The mains electronics of a vacuum pump sit in an open-topped, earthed aluminium tray that hangs under the motor housing, and this lid must close the tray against dust and stray contact and be earthed itself. With the tray's rim as datum plane and the centre of its four screws as origin, the rim spans x = ±74 mm and y = −83 to 94.5 mm, and a 3 mm thick control panel stands outside the −83 end, level with the rim. M4 screws at (±80, ±75) rise through ears 11 mm wide and pull the tray up to bosses on the housing, whose flat underside is only 1.5 mm above the rim. Nothing rests on the lid; 4,000 are needed a year, for indoor air at 5–40 °C.

With 1.5 mm between tray and housing, there is no room for screw heads on top. The lid is a flat piece of 0.8 mm aluminium sheet, which leaves 0.7 mm free above it. Laser cutting gives the whole outline without a tool.

It measures 148 × 180.5 mm. That covers the tray's rim and runs 3 mm further at the front, over the top edge of the control panel, so no gap opens there.

Four lugs, 11 mm wide like the tray's ears, reach out to the screws. The screws that hold the tray also trap the lid between ears and bosses, so it needs no fasteners of its own. The sheet is left bare, and this pressed contact earths it. Its holes are 4.8 mm, which gives an M4 screw 0.4 mm all round, so the lid does not hinder lining up tray and housing.

The model, in CadQuery:

```python
"""Drive lid."""

import cadquery as cq

LEG_Y = 94.5
CASE_X = 74
CASE_Y = (-83, LEG_Y)
PANEL_T = 3
CASE_EARS, LID_T = [(x, y) for x in (-80, 80) for y in (-75, 75)], 0.8

ears = (
    cq.Workplane("XY")
    .pushPoints([(0, y) for x, y in CASE_EARS if x > 0])
    .slot2D(2 * CASE_EARS[-1][0] + 11, 11)
    .extrude(LID_T)
)

lid = (
    cq.Workplane("XY", origin=(0, (sum(CASE_Y) - PANEL_T) / 2, 0))
    .box(2 * CASE_X, CASE_Y[1] - CASE_Y[0] + PANEL_T, LID_T, centered=(True, True, False))
    .edges("|Z")
    .fillet(1)
    .union(ears)
    .faces(">Z")
    .workplane(origin=(0, 0, LID_T))
    .pushPoints(CASE_EARS)
    .hole(2 * 2.4)
)

result = lid
```
